Each of a drone's six arms plugs into a round metal socket. This part holds the socket between the two plates of the frame.

Datum: the lower plate's top face, z = 0; x = 0 on the socket's cross pin, outward positive; y = 0 in the arm's plane.

- Socket: barrel 36 mm, its axis through x 0, z 28.5, rising outward by 5°. The barrel ends 6 mm inward of the pin. The pin is 3 mm, square to the axis, from above.
- A connector up to 32 mm across is fitted to the barrel's end from behind.
- Lower plate: M3 at x 3.4 and -4.6, y ±23.
- Upper plate: underside z 53.5, 3.4 mm holes at the same x, y ±17.
- Room: x up to 8.8, y within ±28.
- Load: 35 N m from the arm's lift, 640 N along each plate, reversing in gusts; no play or creep.
- On two of the six, the upper plate's screws at x -4.6 also hold an eye of the rescue parachute, which pulls up with 360 N as it opens.
- 300 a year.

Lift makes the arm lever the two plates in opposite directions, so the part is a ring on four posts that reaches both. It is milled from 6061, because a nylon seat would creep and let the arm droop. At 300 a year a casting would still need its seat machined.

The profile is constant over a depth of 16 mm, so it is cut in one direction from a block. Only the socket's seat and the pin's hole need a tilted set-up, at 5 degrees. That seat is bored 36.1 mm for a bonded barrel and steps down to 33 mm, which stops the barrel and leaves the connector's way free. A reamed 2.98 mm hole grips the pin.

The lower posts are 4 mm wide. Feet 3 mm thick take screws from above. The upper posts are 6 mm wide, to hold M3 threads 8 mm deep.

CAD program (CadQuery, mm):

```python
"""Arm mount. Takes the arm's 35 N m from the bonded socket to both plates, metal on metal, at 55 MPa in its posts.

Here x = 0 lies 33.9 mm outward of the pin, and z = 0 lies 3.5 mm below the lower plate's top face.
"""

import cadquery as cq

CLEAR = {3: 3.4, 4: 4.5, 5: 5.5, 6: 6.6}  # clearance holes, ISO 273
PLATE_Z = 2
PLATE_T = 1.5
TOP_Z = 57
ARM_Z = 35
ARM_RISE = 5
TAB_W = 54
SPIGOT_D = 33
MOUNT_FRONT, MOUNT_REAR, MOUNT_RING_D, MOUNT_RING_Z, MOUNT_FILLET = -26, -42, 41, 32, 3
UPPER_POST, LOWER_POST, MOUNT_FOOT_T, MOUNT_THREAD_DEPTH = (14, 20), (13, 17), 3, 8
MOUNT_BOLT_X, TOP_BOLT_Y, FOOT_BOLT_Y = (-30.5, -38.5), 17, 23
BARREL_D = 36
BARREL_END = -40
SOCKET_PIN_X = -34
GLUE_GAP = 0.1
PIN_D = 3
PIN_HOLE = PIN_D - 0.02
JACK_BACK = BARREL_END - 8
PLATE_TOP = PLATE_Z + PLATE_T


def both_sides(points):
    return [(side * x, *rest) for x, *rest in points for side in (1, -1)]


def across(x):
    """The plane square to x, with y to the right and z up."""
    return cq.Workplane("YZ", origin=(x, 0, 0))


MOUNT_TOPS, MOUNT_FEET = ([(x, s * y) for x in MOUNT_BOLT_X for s in (1, -1)] for y in (TOP_BOLT_Y, FOOT_BOLT_Y))


def pegs(at, d, z0, z1):
    """Upright cylinders, for a row of bosses or holes."""
    return cq.Workplane("XY", origin=(0, 0, z0)).pushPoints(at).circle(d / 2).extrude(z1 - z0)


def rods(at, d, x0, x1):
    """Cylinders along x, at (y, z)."""
    return across(x0).pushPoints(at).circle(d / 2).extrude(x1 - x0)


def mount_section(length):
    """A ring on four posts; the lower ones have feet."""
    ring = across(MOUNT_REAR).center(0, MOUNT_RING_Z)
    section = ring.circle(MOUNT_RING_D / 2).extrude(length).intersect(
        across(MOUNT_REAR).center(0, MOUNT_RING_Z).rect(2 * UPPER_POST[1], 2 * MOUNT_RING_D).extrude(length)
    )
    for (y0, y1), z0, z1 in ((UPPER_POST, MOUNT_RING_Z, TOP_Z), (LOWER_POST, PLATE_TOP, MOUNT_RING_Z),
                             ((LOWER_POST[0], TAB_W / 2), PLATE_TOP, PLATE_TOP + MOUNT_FOOT_T)):
        section = section.union(
            across(MOUNT_REAR)
            .pushPoints(both_sides([((y0 + y1) / 2, (z0 + z1) / 2)]))
            .rect(y1 - y0, z1 - z0)
            .extrude(length)
        )
    return (
        section.edges("|X")
        .filter(lambda e: abs(e.Center().y) < UPPER_POST[1] - 1 and PLATE_TOP + 1 < e.Center().z < TOP_Z - 1)
        .fillet(MOUNT_FILLET)
    )


mount = mount_section(MOUNT_FRONT - MOUNT_REAR)
for cut in (rods([(0, 0)], BARREL_D + GLUE_GAP, BARREL_END, 0),
            rods([(0, 0)], SPIGOT_D, JACK_BACK, 0),
            pegs([(SOCKET_PIN_X, 0)], PIN_HOLE, 0, MOUNT_RING_D)):
    mount = mount.cut(cut.rotate((0, 0, 0), (0, 1, 0), -ARM_RISE).translate((0, 0, ARM_Z)))
mount = (
    mount.cut(pegs(MOUNT_FEET, CLEAR[3], PLATE_TOP, PLATE_TOP + MOUNT_FOOT_T + 1))
    .cut(pegs(MOUNT_TOPS, 3, TOP_Z - MOUNT_THREAD_DEPTH, TOP_Z))
    .cut(pegs(MOUNT_TOPS, 2.5, TOP_Z - MOUNT_THREAD_DEPTH - 1, TOP_Z))
)

result = mount
```
